A crystal furnace stands on a round base plate over the square opening of a welded frame, and this piece gives the plate's screws a hold in one corner of that opening. From the opening's inner corner, the beams' inner faces run along x and y with their tops level with the base plate's underside; two M20 x 70 screws come down through 45 mm of base plate at 49 and 234 mm from the two faces, and at 234 and 49 mm. A boss of 750 mm radius, centred 800 mm from both faces, hangs 20 mm below that underside. The beams are 150 mm square tubes of S235 with 8 mm walls, their edges rounded by 16 mm. One corner may have to carry 20 kN, in a dry cellar, and 1,200 pieces are needed a year.

The piece has to bring two M20 threads to the frame's corner and pass 20 kN into the beams. I cut it from 25 mm S235 plate, drill and tap it, and weld it in. The screws reach 70 − 45 = 25 mm into it, so the thread is engaged over the full thickness.

It is a band across the corner that meets each beam over 290 mm. If one screw's 10 kN bends that edge at 49 mm, the stress is 490,000 / (290 × 25² / 6) = 16 MPa. That takes the full thickness as joined, but the tubes' rounding leaves only the lower 9 mm of the plate's edge against a flat face, and 9 mm alone would see 490,000 / (290 × 9² / 6) = 125 MPa. So the groove above is filled with weld over all 290 mm and ground flush, as the base plate lies on it, and a fillet runs along the underside. Behind the weld the same moment bends the tube's 8 mm walls. One wall alone would see 490,000 / (290 × 8² / 6) = 158 MPa, so the tube, not the plate, is the weakest place; its S235 yields at 235 MPa. The slanting inner edge passes 764 mm from the furnace's axis, which clears the boss by 14 mm. The corner itself stays open for 210 mm along each beam, so nothing has to fit into the frame's own welded joint.

The model, in FreeCAD:

```python
"""Corner plate. Its origin is in the opening's inner corner, 25 below the beams' tops; the furnace's axis is at x = y = -800."""

import FreeCAD as App
import Part
from FreeCAD import Vector
from math import cos, radians, sin


def polar(radius, angle, z=0):
    return Vector(radius * cos(radians(angle)), radius * sin(radians(angle)), z)


def both(half, middle=0):
    return (middle - half, middle + half)


Z = Vector(0, 0, 1)
TUBE = 150
FRAME_HALF = 950
FRAME_IN = FRAME_HALF - TUBE
CORNER_LEG, CORNER_OPEN, CORNER_T = 500, 210, 25
BED_BOLTS = [polar(940, angle) for angle in both(8, 45)]  # in each corner plate

corners = [(-CORNER_OPEN, 0), (-CORNER_LEG, 0), (-CORNER_LEG, -20), (-20, -CORNER_LEG), (0, -CORNER_LEG), (0, -CORNER_OPEN)]
outline = Part.makePolygon([Vector(u, v, 0) for u, v in corners + corners[:1]])
piece = Part.Face(outline).extrude(Z * CORNER_T)

for p in BED_BOLTS:
    piece = piece.cut(Part.makeCylinder(20 / 2, CORNER_T, p - Vector(FRAME_IN, FRAME_IN, 0), Z))

result = piece
Part.show(result)
```
